- Job: the outer wall of a tool shelf on the front of a machine cabinet. It runs round the left end, the front and the right end.
- Datum: middle of the shelf's top rear edge; x to the right, y to the back, z up.
- Top plate and floor plate: each 2 mm thick and 1,296 mm wide, with front corners of radius 60, reaching to y −208. Their outer faces are 132 mm apart, and the wall ends flush with both.
- Rear plate: 1,296 mm wide and 6 mm thick, with its back at y 0. It carries the shelf.
- A push button with an M12 thread sits in the left end at y −120, z −47, its nut inside.
- Load: 300 N anywhere on the top, so up to 63 N m at the rear plate.
- People lean on it and brush past it.
- 60 a year.

The wall has to wrap two plates with rounded corners and leave nothing sharp at hip height. I make it as one strip of 2 mm DC01 sheet. Three pieces would put seams on the corners, where people touch them and where paint shows every weld.

The blank is laser cut with the 12.2 mm button hole in it, and both corners are then rolled to an outer radius of 62, which lays the inside on the plates' 60. The strip is 1,176 + 2 × 148 + 2 × 96 = 1,664 mm long and 132 high.

With the load at a front corner, that end works as an upright cantilever. Its section modulus is 2 × 132² / 6 = 5,800 mm³, so 63 N m gives 11 MPa. Strength would allow thinner sheet, but 2 mm matches the plates it is welded to. The shelf is powder coated after welding. The coat is only about 0.1 mm thick and hides no weld, so the outer seams are ground flush first.

The wall's top and bottom outer edges lie just where people lean, and left square they would be sharp at hip height. Both are rounded to 1 mm along their whole length, after the seams are ground and before the shelf is coated. That takes half the sheet's thickness, and stays 1 mm clear of the joint with the plates.

The model, in build123d:

```python
"""Ledge skirt."""

from build123d import *

RIGHT = Vector(1, 0, 0)
UP = Vector(0, 0, 1)
ORIGIN = (0, 0, 0)
CUT = Mode.SUBTRACT
PITCH = {2: 0.4, 2.5: 0.45, 3: 0.5, 4: 0.7, 5: 0.8, 6: 1, 8: 1.25, 10: 1.5, 16: 2}  # ISO 261
LEAD_IN = 0.5
WIDTH = 1300
SKIN = 2
LEDGE_D = 210
LEDGE_H = 132
LEDGE_R = 62
LEDGE_EDGE_R = 1  # people lean on these edges; rounded after the seams are ground
LEDGE_BUTTON = (-120, -47)


def span(size):
    """A size about the origin, or from and to."""
    return sorted(size) if isinstance(size, tuple) else (-size / 2, size / 2)


def facing(point, way, along=None):
    """The place at a point whose z runs that way, and whose x runs along."""
    return Location(Plane(origin=point, z_dir=way, x_dir=along))


def patch(u, v, radius=0, mode=Mode.ADD):
    """A rectangle in the open sketch."""
    (u0, u1), (v0, v1) = span(u), span(v)
    with Locations(((u0 + u1) / 2, (v0 + v1) / 2)):
        if radius:
            RectangleRounded(u1 - u0, v1 - v0, radius, mode=mode)
        else:
            Rectangle(u1 - u0, v1 - v0, mode=mode)


def boss(d, length, points=(ORIGIN,), way=UP, mode=Mode.ADD):
    with Locations(*[facing(p, way) for p in points]):
        Cylinder(d / 2, length, align=(Align.CENTER, Align.CENTER, Align.MIN), mode=mode)


def hole(kind, d, depth, points, way):
    """Holes from these points into the piece. Threads are plain; a blind one has its core drilled three pitches further."""
    boss(d, depth, points, way, CUT)
    if kind == "blind thread":
        boss(d - PITCH[d], depth + 3 * PITCH[d], points, way, CUT)
    mouth = {"seat": LEAD_IN, "countersunk": d / 2}.get(kind)
    if mouth:
        with Locations(*[facing(p, way) for p in points]):
            Cone(d / 2 + mouth, d / 2, mouth, align=(Align.CENTER, Align.CENTER, Align.MIN), mode=CUT)


def drill(d, depth, points, way):
    hole("drilled", d, depth, points, way)


def ledge_plan(inset, mode=Mode.ADD):
    """The ledge seen from above, running on behind the cabinet's face."""
    patch(WIDTH - 2 * inset, (inset - LEDGE_D, LEDGE_D), LEDGE_R - inset, mode)


with BuildPart() as p:
    with BuildSketch():
        ledge_plan(0)
        ledge_plan(SKIN, CUT)
        patch(WIDTH, (0, LEDGE_D), mode=CUT)
    extrude(amount=-LEDGE_H)
    fillet(p.edges().filter_by(Axis.X).group_by(Axis.Y)[0], LEDGE_EDGE_R)  # from the front it runs on round both corners to the rear ends
    drill(12.2, SKIN, [(-WIDTH / 2, *LEDGE_BUTTON)], RIGHT)

result = p.part
```
